A robot vacuum's spinning lidar needs a fixed guard that lets it see nearly all round. Taking the lidar's axis and the floor of the round recess in the robot's top as datum, the recess is 46.8 mm in radius at its floor and 4 mm deep, with four pilot holes for 2.2 mm screws on a 41.5 mm radius at 45 degrees to the robot's axes. The lidar head is 28.5 mm in radius and ends 19.5 mm up, and its beams leave between 11 and 18.1 mm up. A lid with an opening of 39 mm radius surrounds the guard up to 9.5 mm, and furniture may pass 35 mm above the datum. If the robot wedges itself under a cupboard, its stalled drive pushes the guard sideways with up to 40 N; 60,000 are needed a year.

The guard must be almost all window and still take a 40 N push. Four posts, each 2.2 mm wide and 2.5 mm deep, hide about 3.7 degrees apiece. Each takes 10 N over a slot 8.7 mm high, so its ends see 10 × 8.7 / 2 = 44 N mm, or about 22 MPa. PC-ABS carries that, and its toughness suits posts this thin.

The slot runs from 10.5 to 19.2 mm, which frames the beams with at least 0.5 mm to spare. The roof is 2 mm thick and passes 1 mm over the spinning head, so the cap ends only 22.5 mm above its seat. Its wall stays 2.3 mm inside the lid's opening. A 2 mm flange of 46.5 mm radius drops into the recess and takes the screws under the lid, out of sight.

It is injection moulded. Four slides form the windows and close against the core inside the posts, so each window widens outward.

The part in build123d (millimetres):

```python
"""Turret cap. The lidar's axis is the z axis, the recess's floor lies at z = 80, and the robot faces -y."""

import math
from build123d import *

WALL = 2
DRAFT = 0.6
SMALL_CLEAR = 2.5
CAP_RADIUS, CAP_TOP, SLOT_Z = 36.5, 102.5, (90.5, 99.2)
CAP_POSTS, CAP_POST = (-45, 38, 142, 225), 2.2  # angles from +x, width
SEAT_RADIUS, SEAT = 47, 80
CAP_SCREWS = 41.5


def polar(r, angle, centre=(0, 0)):
    return centre[0] + r * math.cos(math.radians(angle)), centre[1] + r * math.sin(math.radians(angle))


def circle_of(r, count, start=0, centre=(0, 0)):
    return [polar(r, start + 360 * k / count, centre) for k in range(count)]


def discs(points, d):
    with BuildSketch() as sketch:
        with Locations(*points):
            Circle(d / 2)
    return sketch.sketch


def rect(x0, x1, y0, y1, r=0):
    with BuildSketch() as sketch:
        with Locations(((x0 + x1) / 2, (y0 + y1) / 2)):
            RectangleRounded(abs(x1 - x0), abs(y1 - y0), r) if r else Rectangle(abs(x1 - x0), abs(y1 - y0))
    return sketch.sketch


def poly(points):
    """An outline through (x, y) corners; a third number rounds that corner."""
    area = sum(a[0] * b[1] - a[1] * b[0] for a, b in zip(points, points[1:] + points[:1]))
    with BuildSketch() as sketch:
        with BuildLine():
            Polyline(*[p[:2] for p in points[::1 if area > 0 else -1]], close=True)
        make_face()
        for x, y, r in (p for p in points if len(p) == 3):
            fillet(sketch.vertices().sort_by_distance((x, y, 0))[0], r)
    return sketch.sketch


def pad(sketch, z0, z1, draft=DRAFT, mode=Mode.ADD, on=Plane.XY):
    """Extrudes a sketch from z0 to z1 above the plane; with draft it narrows toward z1."""
    prisms = extrude(sketch.faces(), amount=abs(z1 - z0), dir=(0, 0, 1), mode=Mode.PRIVATE, clean=False).solids()
    if draft:
        prisms = [p.draft(p.faces().sort_by(Axis.Z)[1:-1], Plane.XY, draft) for p in prisms]
    prism = Part([on.offset(z0) * (p if z1 > z0 else p.mirror(Plane.XY)) for p in prisms])
    return prism if mode == Mode.PRIVATE else add(prism, mode=mode, clean=False)


def pocket(sketch, z0, z1, draft=DRAFT, on=Plane.XY):
    return pad(sketch, z0, z1, draft, Mode.SUBTRACT, on)


def pierce(sketch, z0, z1, on=Plane.XY):
    return pocket(sketch, z0, z1, 0, on)


def turned(profile, mode=Mode.ADD, at=(0, 0)):
    """Revolves a profile of (r, z) corners about the vertical through a point."""
    return revolve(Pos(*at) * (Plane.XZ * poly(profile)), Axis((*at, 0), (0, 0, 1)), mode=mode, clean=False)


REARWARD = Plane(origin=(0, 0, 0), x_dir=(-1, 0, 0), z_dir=(0, 1, 0))  # sketches seen from behind; Plane.XZ faces forward


def scan_window(start, end, far=45):
    """The wedge between two posts of the turret cap."""
    half = math.radians(end - start) / 2
    facing = REARWARD.rotated((0, 0, (start + end) / 2 - 90))
    widths = {d: d * math.tan(half) - CAP_POST / 2 / math.cos(half) for d in (12, far)}
    return loft([facing.offset(d) * rect(-w, w, *SLOT_Z, 1.2) for d, w in widths.items()], ruled=True, mode=Mode.PRIVATE)


SCAN_WINDOWS = list(zip(CAP_POSTS, CAP_POSTS[1:] + (CAP_POSTS[0] + 360,)))
CAP_ROOM = [(0, SEAT), (CAP_RADIUS - 2.3, SEAT), (CAP_RADIUS - 2.6, CAP_TOP - WALL, 0.8), (0, CAP_TOP - WALL)]

with BuildPart() as cap:
    turned([(0, SEAT), (SEAT_RADIUS - 0.5, SEAT), (SEAT_RADIUS - 0.5, SEAT + WALL), (CAP_RADIUS + 0.2, SEAT + WALL),
            (CAP_RADIUS - 0.1, CAP_TOP, 0.8), (0, CAP_TOP)])
    turned(CAP_ROOM, Mode.SUBTRACT)
    add([scan_window(*angles) for angles in SCAN_WINDOWS], mode=Mode.SUBTRACT)
    pierce(discs(circle_of(CAP_SCREWS, 4, 45), SMALL_CLEAR), SEAT, SEAT + WALL)

result = cap.part
```
